Design the fast idler of a servo gear train: it turns freely on a fixed 1.5 mm steel pin at up to 2,560 rpm and carries 0.023 N m at stall, in grease. Heights are from the deck round the pin: a 3.2 mm boss carries the gear at 0.7; a nine-tooth motor pinion (module 0.3, shift +0.4, height 0 to 1.8) drives it 5.67 to 1 at 9.0 mm centres; it drives a 34-tooth wheel (module 0.45, no shift, height 1.85 to 3.85) 4.25 to 1 at 9.6 mm centres; and another gear rests on its top at 4.2. It is lowered past a flat wall 7.95 mm from the pin's axis; all teeth are 20 degrees, and 100,000 are made a year.

The ratios fix 51 teeth on the wheel and 8 on the pinion, moulded as one piece. Acetal slides well on steel and brass at this speed. The pinion's teeth carry 0.023 N m / 1.83 mm = 12.6 N, which I estimate at 40 MPa in the roots. Acetal bears about 65.

The wheel is 1.2 mm wide and starts 0.3 mm above the deck. It measures 15.7 mm over its tips, so it passes the wall by 0.12 mm. The pinion continues to 4.2, where its end carries the next gear.

A recess 3.6 mm across fits over the boss and leaves the gear running on the boss's end. Above it, past a 0.3 mm lead-in, the 1.55 mm bore guides the gear over 3.2 mm of pin. It has play, so it cannot bind at the moulding's tolerance.

Three pin gates fill the wheel evenly, which helps it to stay round. Their stubs stand in dimples 0.3 mm deep and touch nothing.

CAD program (CadQuery, mm):

```python
"""First gear. Origin: the wheel's underside."""

import math
import cadquery as cq

LEAD_IN = 0.3
FINE_LEAD_IN = 0.2
MOTOR_MESH = dict(module=0.3, pinion=9, wheel=51, centres=9, shift=0.4, addenda=(0.9, 1), backlash=0.06)
FIRST_MESH = dict(module=0.45, pinion=8, wheel=34, centres=9.6, shift=0.35, addenda=(0.9, 0.9), backlash=0.07)
PRESSURE_ANGLE = 20
TIP_CLEARANCE, ROOT_ROUND = 0.3, 0.55  # in modules; the second is the height at which a root's round meets the flanks
ALPHA = math.radians(PRESSURE_ANGLE)


def involute(angle):
    return math.tan(angle) - angle


def teeth_of(module, pinion, wheel, centres, shift, addenda, backlash):
    """Pinion and wheel. The wheel takes the rest of the shift that the centres ask for, and each root clears the other's tips."""
    counts = pinion, wheel
    working = math.acos(module * sum(counts) * math.cos(ALPHA) / (2 * centres))
    shifts = shift, sum(counts) * (involute(working) - involute(ALPHA)) / (2 * math.tan(ALPHA)) - shift
    tips = [module * (count / 2 + shift + addendum) for count, shift, addendum in zip(counts, shifts, addenda)]
    return [(module, counts[k], shifts[k], tips[k], centres - tips[1 - k] - module * TIP_CLEARANCE, backlash / 2) for k in (0, 1)]


FIRST_WHEEL = teeth_of(**MOTOR_MESH)[1]
FIRST_PINION = teeth_of(**FIRST_MESH)[0]
DECK_TOP = 23
GEAR_BORE = 1.55
FIRST_FACE = 1.2
SECOND_FACE = 2
WHEEL_GAP = 0.35
WHEEL_ROOM = 0.3
FIRST_LEVEL = DECK_TOP + WHEEL_ROOM
SECOND_LEVEL = FIRST_LEVEL + FIRST_FACE + WHEEL_GAP
OUTPUT_LEVEL = SECOND_LEVEL + SECOND_FACE + WHEEL_GAP  # the top of this gear's pinion, on which the next gear rests
FIRST_RECESS, FIRST_SEAT = 3.6, 23.7
DISH_DRAFT = 10
FIRST_GATES = 6.6
GATES = 3
GATE_D = 0.7
GATE_DIMPLE = 1.7
GATE_DIMPLE_DEPTH = 0.3


def polar(radius, angle):
    return radius * math.cos(math.radians(angle)), radius * math.sin(math.radians(angle))


def socket(level, diameter, depth, lead_in=LEAD_IN):
    """A round seat that runs up from this level, with a lead-in at its mouth."""
    r = diameter / 2
    return (
        cq.Workplane("XZ", origin=(0, 0, level))
        .polyline([(0, 0), (r + lead_in, 0), (r, lead_in), (r, depth), (0, depth)])
        .close()
        .revolve(360, (0, 0), (0, 1))
    )


def toothed(outline, gear):
    """An involute spur gear's outline with full round roots, and a tooth on its x axis."""
    module, teeth, shift, tip, root, thinning = gear
    base, start = module * teeth / 2 * math.cos(ALPHA), root + module * ROOT_ROUND
    radii = [start + (tip - start) * (k / 5) ** 1.5 for k in range(6)]

    def half_tooth(radius):
        on_pitch = (math.pi / 2 + 2 * shift * math.tan(ALPHA) - thinning / module) / teeth
        return math.degrees(on_pitch + involute(ALPHA) - involute(math.acos(min(base / radius, 1))))

    step, low, high = 360 / teeth, half_tooth(start), half_tooth(tip)
    for k in range(teeth):
        middle = step * k
        outline = (
            outline.spline([polar(r, middle - half_tooth(r)) for r in radii])
            .threePointArc(polar(tip, middle), polar(tip, middle + high))
            .spline([polar(r, middle + half_tooth(r)) for r in reversed(radii)])
            .threePointArc(polar(root, middle + step / 2), polar(start, middle + step - low))
        )
    return outline.close()


def gate_dimples(ring):
    """Dimples in a wheel's face; the stub of a torn gate stands in each, no higher than that face."""
    gates = cq.Workplane("XY").polarArray(ring / 2, 0, 360, GATES)
    stubs = cq.Workplane("XY").polarArray(ring / 2, 0, 360, GATES).circle(GATE_D / 2).extrude(GATE_DIMPLE_DEPTH)
    return gates.circle(GATE_DIMPLE / 2).extrude(GATE_DIMPLE_DEPTH, taper=DISH_DRAFT).cut(stubs)


z = FIRST_LEVEL
wheel = toothed(cq.Workplane("XY"), FIRST_WHEEL).extrude(FIRST_FACE)
pinion = toothed(cq.Workplane("XY", origin=(0, 0, FIRST_FACE)), FIRST_PINION).extrude(OUTPUT_LEVEL - z - FIRST_FACE)

result = (
    wheel.union(pinion)
    .cut(socket(0, FIRST_RECESS, FIRST_SEAT - z, FINE_LEAD_IN))
    .cut(socket(FIRST_SEAT - z, GEAR_BORE, OUTPUT_LEVEL - FIRST_SEAT))
    .cut(gate_dimples(FIRST_GATES))
)
```
